A measuring table 381 mm long slides 165 mm on two rows of crossed rollers, and this part is the track for one row on the table's side. Take the table's underside and the roller line as datums. The 4 mm rollers, alternately crossed at 90 degrees, run 6.25 mm below the underside. A shoulder or a row of adjusting screws backs the part 12.5 mm behind the line, the opposite track begins 0.5 mm in front of it and stands on the saddle's tongue, 12.5 mm below the underside. Behind the line, under this part, the saddle lies 24 mm below the underside. At each end a guard is held by an M5 screw, 7 mm behind the roller line and level with it. With the work clamped at the rear of the table, one track carries up to about 290 N, up to 41 mm off the middle of a roller row 105 mm long. It must run without play for years. Yearly need: 400.

Small rollers touch along short lines, so the track has to be hard and true. I use O1 tool steel: grooved and drilled while soft, then hardened and ground.

The section is 12 × 12 mm, which fills the space back to the shoulder and leaves 12 mm above the saddle. A 90 degree vee faces the rollers, with a slot 1 mm wide at its root so that the grinding wheel can run out. Six M4 cap screws at 68 mm pitch hold the rail up against the table. Their heads sink 4.5 mm into the lower face, and the counterbores stop 0.75 mm short of the slot's level.

The rollers use only about 190 mm of the track. It still runs the table's full 381 mm, because its ends take the guard's M5 screws. These holes are 13 mm deep and end before the outermost counterbores.

The model, in CadQuery:

```python
"""Table rail, drawn upside down: z runs down from the table's underside, y back from the roller line."""

import math
import cadquery as cq

CLEARANCE = {3: 3.4, 4: 4.5, 5: 5.5, 6: 6.6, 8: 9}
COUNTERBORE = {3: 6.5, 4: 7.5, 5: 9.5, 6: 11, 8: 15}
TABLE_L = 381
RAIL = 12
RAIL_GAP = 0.5
VEE_Z = 6.25
RAIL_SCREW_Y = 7.5
RAIL_GRIP = 7.5
ROLL_D = 4
VEE_ROOT = ROLL_D / 2 / math.sin(math.radians(45))
VEE_RELIEF = (1, 3.1)
RAIL_END_HOLE_L = 13
LONG_RAIL = (TABLE_L, 6, 68, 5)

length, count, pitch, end_thread = LONG_RAIL
vee_depth = VEE_ROOT - RAIL_GAP

vee = (
    cq.Workplane("YZ")
    .polyline([(RAIL_GAP, VEE_Z + vee_depth), (VEE_ROOT, VEE_Z), (RAIL_GAP, VEE_Z - vee_depth)])
    .close()
    .extrude(length / 2, both=True)
)
relief = cq.Workplane(origin=(0, 0, VEE_Z)).box(length, VEE_RELIEF[1], VEE_RELIEF[0], centered=(True, False, True))
end_hole = (
    cq.Workplane("YZ", origin=(length / 2, end_thread + ROLL_D / 2, VEE_Z))
    .circle(end_thread / 2)
    .extrude(-RAIL_END_HOLE_L)
)

rail = (
    cq.Workplane(origin=(0, RAIL_GAP, 0))
    .box(length, RAIL, RAIL, centered=(True, False, False))
    .cut(vee)
    .cut(relief)
    .copyWorkplane(cq.Workplane("XY", origin=(0, RAIL_SCREW_Y, RAIL)))
    .rarray(pitch, 1, count, 1)
    .cboreHole(CLEARANCE[4], COUNTERBORE[4], RAIL - RAIL_GRIP)
    .cut(end_hole)
    .cut(end_hole.mirror("YZ"))
)

result = rail
```
